Each servo joint in our robot has a second bearing on the servo's back. This part is its fixed pin. Datum: the face of the servo's boss.

- The boss is 10 mm across. It has an M3 thread and a recess 6.1 mm in diameter and 0.8 mm deep.
- A slit plastic bush turns on the pin. Its bore is 6.2 mm, its length 3.3 mm, and its outside 7.9 mm at the outer end. It needs 0.3 mm of play at each end and must not come off.
- An M3 × 12 screw with a 7 mm washer holds the pin. It is tightened to 0.2 N m, about 330 N.
- In a steady walk the pin carries up to 35 N sideways, swinging to and fro, without oil.

There are 18 in a robot, so 9,000 a year.

The screw's clamp, not the 35 N of running load, sets the material. The pin stands in the 0.8 mm recess on a ring of 5.6 mm outside and 3.2 mm inside, 16.6 mm². At 330 N that is 20 MPa, held for years. Glass-filled nylon resists that creep better than a plain bearing plastic. At 9,000 a year it pays to injection mould it.

The barrel is 6.0 mm in diameter. One size serves both ends: 0.1 mm of play in the recess, which centres it, and 0.2 mm in the bush. A small lead at the foot helps it in.

From the boss to the flange is 3.9 mm: the bush's 3.3 mm plus 0.3 mm at each end. The screw can then be tight while the bush stays free.

The flange is 9 mm across and 1.2 mm thick. It covers the bush's end, and the washer bears on it. The shape is all turned steps, so the mould needs no slides.

The model, in build123d:

```python
"""Idler hub. Stands in the recess of the servo's boss, whose face is at z = 0; the bush turns on its barrel."""

from build123d import *

M3_CLEAR = 3.2
HORN_FACE = 20.5
BOSS_FACE = 19.5
BOSS_RECESS = (6.1, 0.8)
HUB_D = 6
HUB_FLANGE_D = 9
HUB_FLANGE_T = 1.2
HUB_LEAD = 0.2
BUSH_FLANGE_T = 0.7
BUSH_NOSE = 1
BUSH_PLAY = 0.1
IDLER_PLAY = HORN_FACE - BOSS_FACE - BUSH_FLANGE_T  # at each end of the bush
BRACKET_T = 1.5
BUSH_BARREL = BRACKET_T + BUSH_PLAY
HUB_BARREL = 2 * IDLER_PLAY + BUSH_FLANGE_T + BUSH_BARREL + BUSH_NOSE

foot, top = -BOSS_RECESS[1], HUB_BARREL + HUB_FLANGE_T
with BuildPart() as hub:
    with BuildSketch(Plane.XZ):
        Polygon((M3_CLEAR / 2, foot), (HUB_D / 2 - HUB_LEAD, foot), (HUB_D / 2, foot + 2 * HUB_LEAD), (HUB_D / 2, HUB_BARREL),
                (HUB_FLANGE_D / 2, HUB_BARREL), (HUB_FLANGE_D / 2, top), (M3_CLEAR / 2, top), align=None)
    revolve()

result = hub.part
```
